The front of a vacuum glove box stands upright to 220 mm above the box's underside, then leans back 24° to the roof at 500 mm, between side walls 584 mm apart inside. From that underside and the box's centre plane, two welded glove collars with 131 mm spigots sit 155 mm either side and 118 mm up; a 544 x 269 mm glass pane on a rubber frame about 10 mm wide is centred on the slope, inside a welded flange of 580 x 305 mm; and a stiffening bar runs across the inside from 194 to 214 mm up. Full vacuum loads everything with 0.1 MPa, the user needs a clear view of at least 450 x 200 mm, the bare inside is wiped with 70% ethanol, never bleach, and a plate shop without press tools builds 200 a year.

One bent plate gives both the upright front and the slope, so no vacuum seam runs between the ports and the window. It is 8 mm 304, which needs no paint inside. Beside the port holes, the 186 mm strip between floor and bar sees about 0.5 x 0.1 x 186² / 8² x 584 / 321 = 49 MPa. At the bar's ends I estimate 150, still to be tested.

The window opening is 526 x 249 mm, which leaves the glass 9 to 10 mm of bearing all round. Its lower edge lies only 29 mm from the knee, where a usual die for this plate would pull it out of shape. So the laser cuts it undersize, and it is milled to size after bending and welding. The same milling sinks a 546 x 271 seat 1.5 mm deep, because the glass needs a flat bed that welding would spoil.

The port holes are 131.3 mm, an easy fit for the spigots. The upper edge stays square and forms a vee with the roof for the weld.

The model, in FreeCAD:

```python
"""Hood. Front and slope in one bent plate; its square upper edge leaves a vee for the roof's seam."""

import math

import FreeCAD as App
import Part
from FreeCAD import Vector

WIDTH, HEIGHT = 600, 500
KNEE, SLOPE = 220, 24
WALL, BEND_R = 8, 12  # the seams are ground to a vee outside and welded through from both sides
SPAN = WIDTH - 2 * WALL
RUN = (HEIGHT - KNEE) * math.tan(math.radians(SLOPE))
FRAME = (580, 305)
OPENING = (526, 249)
OPENING_R = 25
FLANGE_W = 16
POCKET = [v - 2 * FLANGE_W for v in FRAME]
SEAT, SEAT_DEEP, SEAT_R = [v - 2 for v in POCKET], 1.5, 8
PORT_X, PORT_Z = 155, 118
COLLAR_SPIGOT = 131
PORT_HOLE = COLLAR_SPIGOT + 0.3


def polar(r, angle):
    """Vector in the YZ plane, its angle measured from +Y."""
    return Vector(0, r * math.cos(math.radians(angle)), r * math.sin(math.radians(angle)))


WINDOW = App.Placement(Vector(0, RUN / 2, (KNEE + HEIGHT) / 2), App.Rotation(Vector(1, 0, 0), 90 - SLOPE))


def window_cutter(size, radius, depth):
    """Rounded rectangle sunk into the slope from its outer face."""
    width, height = size
    box = Part.makeBox(width, height, depth, Vector(-width / 2, -height / 2, -depth))
    corners = [e for e in box.Edges if e.BoundBox.ZLength > depth / 2]
    return box.makeFillet(radius, corners).transformed(WINDOW.toMatrix())


def shell_section():
    """The wall's section, bent about one centre at the knee."""
    outer_r = BEND_R + WALL
    centre = Vector(0, outer_r, KNEE - outer_r * math.tan(math.radians(SLOPE / 2)))
    angles = (180, 180 - SLOPE / 2, 180 - SLOPE)
    outer = [centre + polar(outer_r, a) for a in angles]
    inner = [centre + polar(BEND_R, a) for a in angles]
    foot_outer, foot_inner = Vector(0, 0, 0), Vector(0, WALL, 0)
    top_outer = Vector(0, RUN, HEIGHT)
    top_inner = top_outer + polar(WALL, -SLOPE)
    edges = [
        Part.LineSegment(foot_outer, outer[0]),
        Part.Arc(*outer),
        Part.LineSegment(outer[2], top_outer),
        Part.LineSegment(top_outer, top_inner),
        Part.LineSegment(top_inner, inner[2]),
        Part.Arc(*reversed(inner)),
        Part.LineSegment(inner[0], foot_inner),
        Part.LineSegment(foot_inner, foot_outer),
    ]
    return Part.Face(Part.Wire([e.toShape() for e in edges]))


section = shell_section()
section.translate(Vector(-SPAN / 2, 0, 0))
hood = section.extrude(Vector(SPAN, 0, 0))
hood = hood.cut(window_cutter(OPENING, OPENING_R, WALL))
hood = hood.cut(window_cutter(SEAT, SEAT_R, SEAT_DEEP))
for x in (-PORT_X, PORT_X):
    hood = hood.cut(Part.makeCylinder(PORT_HOLE / 2, WALL, Vector(x, 0, PORT_Z), Vector(0, 1, 0)))

result = hood.removeSplitter()
Part.show(result)
```
